In each of the feeder's three legs a steel core is joined to a spring 4 mm thick. They overlap over 22 mm along the leg and 68 mm across it. Two M10 x 40 screws of class 12.9 come through from the front, 36 mm apart and centred on the overlap. We need the part behind the spring that takes their threads and clamps the whole overlap.

Measured from under the screw heads, the spring's back face lies 23.5 mm away, so 16.5 mm of each screw is left. The screws are tightened to 50 N m.

The spring bends to and fro at 88 Hz for whole shifts, starting right at the edge of the clamped area. The leg's force is about 2.8 kN/mm x 0.23 mm = 0.64 kN each way. The spot is dry and under a cover. Quantity: 600 a year.

Two loose nuts would press the spring only round its holes, and the clamped edge would not be a clean line. A single bar, 68 x 22 mm, covers the overlap exactly, so the spring bends from one straight edge and keeps its free length.

At 50 N m each screw pulls with about 50 / (0.2 x 0.010) = 25 kN. The bar is 15 mm thick, which gives a thread 1.5 diameters long. Its shear is about 25,000 / (π x 9.03 x 15 / 2) = 118 MPa, which C45 carries. The screws have 16.5 mm to spare, so they fill the thread and stand out by 1.5 mm.

The long edges are rounded to 1 mm. A sharp one would notch the spring just where it bends.

Bright bar comes near enough to size that it only needs sawing, drilling, tapping and the rounding of those edges. It is then tumbled and zinc plated.

CAD program (OpenSCAD, mm):

```openscad
// Threaded retainer.

$fn = 96;

LEG_W = 68;
LEG_GRIP = 22;
LEG_HOLES = 36;
NUT_BAR_T = 15;
RETAINER_EDGE = 1;

thickness = NUT_BAR_T;
hole = 10;
eps = 0.01;

// A pair of holes about the middle of the bar.
module leg_holes() {
    for (x = [-LEG_HOLES / 2, LEG_HOLES / 2])
        translate([x, 0, -eps])
            cylinder(d = hole, h = thickness + 2 * eps);
}

module bar() {
    rotate([90, 0, 90])
        linear_extrude(height = LEG_W, center = true)
            translate([0, thickness / 2])
                offset(r = RETAINER_EDGE)
                    square([LEG_GRIP - 2 * RETAINER_EDGE, thickness - 2 * RETAINER_EDGE], center = true);
}

difference() {
    bar();
    leg_holes();
}
```
